At the back of a ward cart's base box, this wall closes the space round a sealed lead battery, which may give off a little gas. It stands between side panels 336 mm apart, whose screws enter its ends 30 and 80 mm above the lower edge. The lid rests on it, 98 mm up. Measured from the middle of the lower edge, with x to the cart's left, a fuse holder goes at x 40 and a charging socket at x -40, both 60 mm up. Their threads are M12, 12 mm long, and M16, 10 mm long; the nuts are 3 mm thick, 16 and 19 mm across flats. Two M4 screws for an upright rod pass through at x 0, 55 and 85 mm up. Chargers are plugged in by hand every day. Build quantity is ten a year, for indoor use.

A 12 mm plywood wall gives the end screws enough wood, but it is thicker than the socket's 10 mm thread is long. I keep the board and thin it locally. Round recesses, 8 mm deep from the inner face, leave a 4 mm panel, so the socket's thread has 3 mm to spare beyond its nut and the fuse holder's has 5 mm.

The recesses are 30 and 24 mm across, wider than the nuts' corners at 22 and 18.5 mm. The through holes are 16.5 and 13 mm.

Two notches in the top edge, each 30 mm wide and 7 mm deep, vent the battery just under the lid, where gas lighter than air collects. They are centred 45 mm either side of the middle, clear of the rod's 4.5 mm screw holes. The recesses and notches are routed from the inner face, and the end pilots are drilled afterwards.

The part in FreeCAD (millimetres):

```python
"""Box rear. Drawn flat with its inner face up, recessed behind the fuse holder and the charge socket."""

import FreeCAD as App
import Part
from FreeCAD import Vector

BODY_W = 360
BODY_Z = 245
BOARD = 12
BOX_H = 110
INNER_W = BODY_W - 2 * BOARD
WALL_SCREW_Z = (30, 80)
WOOD_PILOT = 2.5
WOOD_PILOT_DEPTH = 21
M4_CLEAR = 4.5
BLOCK_Z = 379
ROD_SCREW_Z = (300, 330, BLOCK_Z)
RECESS_DEPTH = 8
PANEL_Z = 305
VENT_X, VENT_W, VENT_DEPTH = 45, 30, 7
FUSE_X = 40
JACK_X = -40
PANEL_HOLES = {"fuse holder": (FUSE_X, 13, 24), "charge socket": (JACK_X, 16.5, 30)}  # place, hole, recess


def edge_pilots(places):
    """Pilot holes in both ends of a board, for the screws through the side panels."""
    return [
        Part.makeCylinder(WOOD_PILOT / 2, WOOD_PILOT_DEPTH, Vector(s * INNER_W / 2, y, BOARD / 2), Vector(-s, 0, 0))
        for s in (-1, 1)
        for y in places
    ]


def rear_board():
    """Two notches under the lid vent the battery."""
    board = Part.makeBox(INNER_W, BOX_H - BOARD, BOARD, Vector(-INNER_W / 2, 0, 0))
    vents = []
    for s in (-1, 1):
        corner = Vector(s * VENT_X - VENT_W / 2, BOX_H - BOARD - VENT_DEPTH, 0)
        vent = Part.makeBox(VENT_W, 2 * VENT_DEPTH, BOARD, corner)
        upright = [e for e in vent.Edges if e.BoundBox.ZLength > BOARD / 2]
        vents.append(vent.makeFillet(VENT_DEPTH - 1, upright))
    return board.cut(vents)


holes = []
for x, hole, recess in PANEL_HOLES.values():
    y = PANEL_Z - BODY_Z
    holes.append(Part.makeCylinder(hole / 2, BOARD, Vector(x, y, 0)))
    holes.append(Part.makeCylinder(recess / 2, RECESS_DEPTH, Vector(x, y, BOARD - RECESS_DEPTH)))
for z in ROD_SCREW_Z[:2]:
    holes.append(Part.makeCylinder(M4_CLEAR / 2, BOARD, Vector(0, z - BODY_Z, 0)))
holes += edge_pilots(WALL_SCREW_Z)

rear = rear_board().cut(holes).removeSplitter()

result = rear
Part.show(result)
```
